This part joins a robot's swinging column to its spindle, 100 times a year. All positions are (x, y) in mm from the spindle's axis. Below is the spindle's flange, 60 mm across, with four M5 threads on a 25 mm radius at 45 degrees to the axes, and a 20 mm bore full of cables and tubes. Above is the column's foot, 50 mm in x by 140 in y, with M5 screws at (±20, ±46); the harness must come out beside it at negative x. M4 screws hold a cable-chain post at (-54, -68) and (-54, -50), a junction box at (-40.5, 37) and (-40.5, 53), and a switch block, 44 x 14 mm centred on (16, 83), at (0, 83) and (14, 83). An M4 screw at (0, -62) marks home underneath. An 8 mm stop pin hangs at (-80, 0). The column tips with 15 N m and stalls with 6 N m.

A flat disc reaches every one of these points, so I mill it from 6061-T6 plate, 12 mm thick. The switch block's far corner lies 98 mm from the axis, which sets the diameter at 200 mm.

A 60 mm recess, 2 mm deep, drops over the spindle's flange and centres the disc, so the four countersunk M5 screws only clamp. Their heads lie flush because the column's foot covers them. The recess's floor is milled parallel to the top face, so the column stands square.

A slot 20 mm wide runs from the axis to x = -62, well clear of the foot's edge at -25, and leads the harness out from under it.

The foot's M5 threads use the full 12 mm. The stop pin is pressed into the same depth; a stall loads it with 6 / 0.08 = 75 N.

CAD program (FreeCAD, mm):

```python
"""Turntable."""

import math
import FreeCAD as App
import Part
from FreeCAD import Vector

CLEARANCE = {3: 3.4, 4: 4.5, 5: 5.5, 6: 6.6, 8: 9}
SINK = 2.24  # ISO 10642 head, in diameters
LEAD_IN = 0.5


def corners(x, y):
    return [(-x, -y), (x, -y), (x, y), (-x, y)]


def polar(r, angle):
    return (r * math.cos(math.radians(angle)), r * math.sin(math.radians(angle)))


def diagonals(r):
    return [polar(r, 45 + 90 * k) for k in range(4)]


STOP_R = 80
STOP_D = 8
HOME_R, SWITCH_SWEEP = 62, 137
SWING_SWITCHES = [polar(HOME_R, 270 + a) for a in (0, SWITCH_SWEEP, -SWITCH_SWEEP)]  # fixed switches below the disc, at home and near each end of the swing; only the first place is used here, for the M4 screw that trips them
SPINDLE_FLANGE_D = 60
SPINDLE_BOLT_R = 25
TURNTABLE_D, TURNTABLE_T, TURNTABLE_RECESS, CABLE_SLOT = 200, 12, 2, (20, 52)
ROD_AT = 46
SUPPORT_HOLES = corners(20, ROD_AT)
SENSOR_BLOCK_AT = (16, 83)
SENSOR_BLOCK_HOLES = [(-16, 0), (-2, 0)]
JUNCTION_HOLES = [(-8, 11.5), (8, 11.5)]
TURNTABLE_JUNCTION = App.Placement(Vector(-52, 45, 0), App.Rotation(Vector(0, 0, 1), -90))
LIFT_CHAIN_X = -54
POST_HOLES = [(LIFT_CHAIN_X, -68), (LIFT_CHAIN_X, -50)]


def flared(r, mouth, depth):
    """A hole down from the origin, opening at 45 degrees to the mouth radius."""
    flare = mouth - r
    bore = Part.makeCylinder(r, depth - flare, Vector(0, 0, -depth))
    return bore.fuse(Part.makeCone(r, mouth, flare, Vector(0, 0, -flare)))


def plain_hole(d, depth):
    return Part.makeCylinder(d / 2, depth, Vector(0, 0, -depth))


def countersunk_hole(m, depth):
    return flared(CLEARANCE[m] / 2, SINK * m / 2, depth)


def seat(d, depth, lead=LEAD_IN):
    """A bored seat with a lead-in."""
    return flared(d / 2, d / 2 + lead, depth)


def on(z, points):
    return [Vector(x, y, z) for x, y in points]


SENSOR_BLOCK_TAPS = [(SENSOR_BLOCK_AT[0] + x, SENSOR_BLOCK_AT[1] + y) for x, y in SENSOR_BLOCK_HOLES]

part = Part.makeCylinder(TURNTABLE_D / 2, TURNTABLE_T)

# from the spindle's bore out under the foot plate
r, length = CABLE_SLOT[0] / 2, CABLE_SLOT[1]
slot = Part.Wire([
    Part.LineSegment(Vector(-length, -r, 0), Vector(0, -r, 0)).toShape(),
    Part.Arc(Vector(0, -r, 0), Vector(r, 0, 0), Vector(0, r, 0)).toShape(),
    Part.LineSegment(Vector(0, r, 0), Vector(-length, r, 0)).toShape(),
    Part.Arc(Vector(-length, r, 0), Vector(-length - r, 0, 0), Vector(-length, -r, 0)).toShape(),
])
part = part.cut(Part.Face(slot).extrude(Vector(0, 0, TURNTABLE_T)))

recess = seat(SPINDLE_FLANGE_D, TURNTABLE_RECESS)
part = part.cut(recess.rotated(Vector(0, 0, 0), Vector(1, 0, 0), 180))

holes = [countersunk_hole(5, TURNTABLE_T).translated(p) for p in on(TURNTABLE_T, diagonals(SPINDLE_BOLT_R))]
holes += [plain_hole(5, TURNTABLE_T).translated(p) for p in on(TURNTABLE_T, SUPPORT_HOLES)]
m4_places = on(TURNTABLE_T, POST_HOLES + SENSOR_BLOCK_TAPS + SWING_SWITCHES[:1])
m4_places += [TURNTABLE_JUNCTION.multVec(p) for p in on(TURNTABLE_T, JUNCTION_HOLES)]
holes += [plain_hole(4, TURNTABLE_T).translated(p) for p in m4_places]
holes.append(seat(STOP_D - 0.02, TURNTABLE_T).translated(Vector(-STOP_R, 0, TURNTABLE_T)))
for hole in holes:
    part = part.cut(hole)

result = part.removeSplitter()
Part.show(result)
```
